A locknut on a 90 mm spindle clamps a ball bearing's inner ring towards a rotor hub. The piece between those two is yours.

Take the hub's rear face as datum. The bearing starts 11 mm behind it. Its inner ring is 98 mm across its shoulder and its outer ring, which stands still, begins at 107 mm. A fixed retainer with a 109 mm bore surrounds the rear part of the gap. The hub is mild steel, and eight 11 mm counterbores on a 105 mm circle break into the face you press on.

Everything you touch turns together, at up to 250 rpm. The bearing must sit square to the shaft, since an encoder reads the spindle just behind it. We build 300 a year.

The ring passes the locknut's clamping force on and sets the bearing square, so what counts is that its two end faces are flat and parallel. It is turned from 42CrMo4 tube, hardened to 48 HRC so that it won't bed in, and ground on both faces to 11 mm.

The bore is 90.2 mm. That slides freely on the shaft and lets the ground faces, not the bore, decide how the ring sits.

The ends differ. At the front it is 103.5 mm across, to spread the load on the softer hub where the counterbores take away part of the face. At the rear a 3 mm chamfer brings it down to 97.5 mm, so it touches only the inner ring. The 109 mm retainer is cleared by 2.75 mm a side.

CAD program (CadQuery, mm):

```python
"""Spacer."""

import cadquery as cq

tail_d = 90
rear_split = (98, 107)
spacer_l = 11
abutment_d = rear_split[0] - 0.5  # touches the inner ring only

spacer = (
    cq.Workplane("XY")
    .circle((abutment_d + 6) / 2)
    .circle((tail_d + 0.2) / 2)
    .extrude(spacer_l)
    .faces("<Z or >Z")
    .edges(cq.selectors.RadiusNthSelector(0))
    .chamfer(0.4)
    .faces("<Z")
    .edges(cq.selectors.RadiusNthSelector(-1))
    .chamfer(0.5)
    .faces(">Z")
    .edges(cq.selectors.RadiusNthSelector(-1))
    .chamfer(3)
)

result = spacer
```
